In a water-worked toy excavator, a hand lever pushes a piston into this cylinder, and water leaves by a hose. Children should see the piston move.

Datum is the swing axis. The barrel swings between 5 and 10 degrees in two cheeks. Their bearing holes are 3.75 mm wide and run from 8.1 to 11.8 mm either side of the middle; the cheek plates stand at 10.3 mm.

The rubber cap is 4.8 mm long and 15.5 mm over its ribs, for a 15 mm bore. Its face travels from 4.8 to 17.9 mm from the axis, with a 1.4 mm flange behind the cap. A two-part collar, 17.8 mm inside, closes the open end. Its windows face the cheeks, are 2.05 × 4.85 mm, and lie 1.7 mm behind the mouth.

The 4 × 2.6 mm hose comes from above. Pressure is 3.3 bar, at worst 8.2, with 146 N along the barrel. 180,000 a year.

The moving piston must be seen, so the barrel is clear polycarbonate, injection moulded over a polished core. The bore has no draft, which keeps the cap's squeeze equal over the whole travel. Its floor lies 4.6 mm from the swing axis, 0.2 mm beyond the cap, so little air can stay there. The mouth, at 24.5 mm, has a lead-in for the cap.

A 1.3 mm wall carries 0.82 × 7.5 / 1.3 = 4.7 MPa. The trunnions are the harder case. Each takes 73 N about 1.9 mm from its root; on a 3.6 mm pin that is 30 MPa. Stout arms, 6.9 × 3.8 mm, carry the pins out to the cheeks, so the thin part stays short. They reach 4.2 mm from the swing axis toward the bore, so that they join the barrel's floor. If they reached only 2.7 mm, a slit 5 mm deep would part each arm from the back of the floor; it would be 0.2 mm wide at the neck and 0.7 mm at the arm's end, and mould steel so thin would break.

The nozzle stands on the swing axis, where the hose moves least. It has two 3.6 mm barbs for the 2.6 mm hose, a shoulder to stop it and a 1.3 mm passage. Two lugs, 1.2 mm high, fill the collar's windows.

CAD program (build123d, mm):

```python
"""Master barrel."""

import cmath
import functools
import math
from collections import namedtuple
from build123d import *

RIB_DRAFT = 0.6
BORE_DRAFT = 0.55  # long pegs and journals taper so that their steel draws
LEAD = 0.3  # chamfer on pegs and at the mouths of holes
PEG_L = 4
TRUNNION_D = 3.2
TRUNNION_L = 7.5
BOOM_L = 171
STICK_RAM_PIN = (101.2, 33.5)
STICK_TAIL_PIN = (-25.5, 8.3)
LEVER_PIVOT = (-69.5, 70.5)
MASTER_PIN = (-24, 71.5)
CRANK_R = 9
CRANK_LEAD = 12
LEVER_BACK = -60
BEARING_IN, MASTER_PIN_D = 8.1, 3.6
CHEEK_OUT = 11.8
STICK_TRAVEL = (-91.5, -37)


def point(p):
    return complex(*p[:2])


def turned(p, degrees):
    return p * cmath.rect(1, math.radians(degrees))


def stick_ram(stick):
    return point(STICK_RAM_PIN), BOOM_L + turned(point(STICK_TAIL_PIN), stick)


def master_ram(lever, crank):
    """crank: the crank pin's place on the upright lever."""
    return point(MASTER_PIN), point(LEVER_PIVOT) + turned(crank, -lever)


def span(ends):
    return abs(ends[1] - ends[0])


Ram = namedtuple("Ram", "bore start closed stroke end_wall cross squeeze relief")
SLAVE_BORE, MASTER_BORE, BARREL_WALL, NECK_D, MOUTH_LEAD = 11.2, 15, 1.3, 6, 0.5
HOSE_D = 4
NOZZLE_SEAT, NOZZLE_END, NOZZLE_TIP_D, NOZZLE_D, BARB_D, BARBS, PASSAGE_D = 4, 10, 2.5, 3.3, 3.6, (5.6, 7.8), 1.3  # for polyurethane tube 4 x 0.7, of 2.6 bore
SEAL_L = 4.8
FLANGE_T = 1.4
LUG = (1.8, 4.6)
LUG_AT = -1.7
LUG_H = 1.2
SIDE_LUG, SIDE_LUG_H = (1.8, 3.6), 0.65
SPARE, DEAD = 0.4, 0.2  # the levers stop so long before a piston meets its collar, and a master's piston its floor
GEARING = (MASTER_BORE / SLAVE_BORE) ** 2
LONG = Ram(SLAVE_BORE, 5.2, span(stick_ram(STICK_TRAVEL[1])), span(stick_ram(STICK_TRAVEL[0])) - span(stick_ram(STICK_TRAVEL[1])), 2.6, 6.4, 0.25, 0.1)
CRANK = turned(CRANK_R * 1j, -CRANK_LEAD)
MASTER_STROKE = LONG.stroke / GEARING + DEAD
MASTER = Ram(MASTER_BORE, 4.6, span(master_ram(LEVER_BACK, CRANK)) - MASTER_STROKE, MASTER_STROKE, 3.4, 7.4, 0.25, 0)
TOP, SIDE, END = Plane.XY, Plane.XZ, Plane.YZ  # SIDE looks to the right, toward -y


def path(points, closed=True):
    """Lines through (x, y), with an arc at each (x, y, radius)."""
    spots, edges, corners = [point(p) for p in points], [], []
    for k, (p, here) in enumerate(zip(points, spots)):
        if len(p) < 3:
            corners.append([here])
            continue
        back, on = ((q - here) / abs(q - here) for q in (spots[k - 1], spots[(k + 1) % len(spots)]))
        half, middle = abs(cmath.phase(on / back)) / 2, (back + on) / abs(back + on)
        corners.append([here + back * p[2] / math.tan(half), here + middle * p[2] * (1 / math.sin(half) - 1), here + on * p[2] / math.tan(half)])
    corners = [[Vector(c.real, c.imag) for c in corner] for corner in corners]
    for k, corner in enumerate(corners):
        if len(corner) == 3:
            edges.append(Edge.make_three_point_arc(*corner))
        if closed or k < len(corners) - 1:
            edges.append(Edge.make_line(corner[-1], corners[(k + 1) % len(corners)][0]))
    return Wire(edges)


def sense(points):
    return math.copysign(1, sum(a[0] * b[1] - a[1] * b[0] for a, b in zip(points, [*points[1:], points[0]])))


def outline(points):
    return Face(path(points if sense(points) > 0 else points[::-1]))


def rectangle(x0, x1, y0, y1, r=0):
    return outline([(x, y, r) if r else (x, y) for x, y in ((x0, y0), (x1, y0), (x1, y1), (x0, y1))])


def bar(at, length, width, angle=0, r=0):
    return Location((*at[:2], 0), angle) * rectangle(-length / 2, length / 2, -width / 2, width / 2, r)


def disc(at, d):
    return Face(Wire.make_circle(d / 2, Plane((*at[:2], 0))))


def block(sketch, plane, start, end, lean=0):
    """The sketch drawn out from start to end above the plane; its walls lean in by so many degrees on the way."""
    solids = []
    for face in [f for s in (sketch if isinstance(sketch, list) else [sketch]) for f in s.faces()]:
        solid = extrude(face, abs(end - start), dir=(0, 0, end - start), mode=Mode.PRIVATE).solid()
        if lean:
            solid = solid.draft([f for f in solid.faces() if abs(f.normal_at().Z) < 0.5], Plane.XY if end > start else -Plane.XY, lean)
        solids.append(plane.offset(start).location * solid)
    return solids


def pad(sketch, plane, start, end, lean=0):
    add(block(sketch, plane, start, end, lean))


def round_body(profile, plane=TOP, places=((0, 0),)):
    """A profile of (radius, height) turned about the plane's normal, at each place."""
    solid = revolve(Plane.XZ * outline(profile), Axis.Z, mode=Mode.PRIVATE).solid()
    return [plane.location * Pos(*at[:2]) * solid for at in places]


def narrowing(length, straight):
    """Beyond its straight seat, a long peg or cored hole has draft."""
    return max(abs(length) - straight, 0) * math.tan(math.radians(BORE_DRAFT))


def pegs(places, plane, d, start, end, straight=PEG_L + 1.5):
    way, less = math.copysign(1, end - start), narrowing(end - start, straight)
    seat = [(d / 2, start + way * straight)] if less and straight else []
    add(round_body([(0, start), (d / 2, start), *seat, (d / 2 - less, end - way * LEAD), (d / 2 - less - LEAD, end), (0, end)], plane, places))


def mouth(ram):
    return ram.start + SEAL_L + FLANGE_T + ram.stroke + SPARE


def barrel_r(ram):
    return ram.bore / 2 + BARREL_WALL


def bore_profile(ram):
    """Without draft, so that the seal is squeezed alike all the way."""
    r = ram.bore / 2
    return [(0, ram.start), (r, ram.start), (r, mouth(ram) - 1.4), (r + MOUTH_LEAD, mouth(ram)), (0, mouth(ram))]


def waterway(ram, side_nozzle):
    """The bore with its passage, and the hole in the nozzle."""
    inner = round_body(bore_profile(ram), END) + block(disc((0, 0), PASSAGE_D + 1), END, ram.start, -1, RIB_DRAFT)
    return inner, block(disc((0, 0), PASSAGE_D), TOP, NOZZLE_END, 0) if side_nozzle else block(disc((0, 0), PASSAGE_D), END, -NOZZLE_END, -1)


def nozzle_profile():
    """A shoulder for the hose to stop on, two barbs, and a tip that is thinner than the hose's bore."""
    (first, second), shank, barb = BARBS, NOZZLE_D / 2, BARB_D / 2
    return [(0, 0), (HOSE_D / 2, 0), (HOSE_D / 2, NOZZLE_SEAT), (shank, NOZZLE_SEAT), (shank, first), (barb, first), (barb, first + 0.3), (shank, second - 0.6), (shank, second),
            (barb, second), (barb, second + 0.3), (NOZZLE_TIP_D / 2, NOZZLE_END), (0, NOZZLE_END)]


def barrel(ram, side_nozzle, lug_plane, side_lug_plane=None):
    """Two lugs stand in the collar's windows. Only with a side_lug_plane, which this barrel has not, do two more stand in the collar's joint."""
    r, neck, end = barrel_r(ram), NECK_D / 2, mouth(ram)
    with BuildPart() as body:
        add(round_body([(0, -2.9), (neck, -2.5, 1), (neck, ram.start - 1.7), (r, ram.start - 1.2, 1.2), (r, end), (0, end)], END))
        for way in (-1, 1):
            pegs([(0, 0)], SIDE, TRUNNION_D, 0, way * TRUNNION_L, straight=0)
            pad(bar((end + LUG_AT, 0), *LUG), lug_plane, r * way / 2, way * (r + LUG_H))
            if side_lug_plane:
                pad(bar((end + LUG_AT, 0), *SIDE_LUG), side_lug_plane, r * way / 2, way * (r + SIDE_LUG_H))
        plane, way = (TOP, 1) if side_nozzle else (END, -1)
        add(round_body([(radius, way * out) for radius, out in nozzle_profile()], plane))
        for room in waterway(ram, side_nozzle):
            add(room, mode=Mode.SUBTRACT)
    return body.part


@functools.cache
def make_master_barrel():
    with BuildPart() as body:
        add(barrel(MASTER, True, SIDE))
        for way in (-1, 1):  # arms reach out to the bearings in the cheeks, and run into the floor, so that no thin steel stands between
            pad(bar((0.75, 0), 6.9, MASTER_PIN_D + 0.2, r=0.8), SIDE, way * 2, way * (BEARING_IN - 0.2), RIB_DRAFT)
            pegs([(0, 0)], SIDE, MASTER_PIN_D, way * (BEARING_IN - 0.2), way * (CHEEK_OUT - 0.3))
    return body.part


result = make_master_barrel()
```
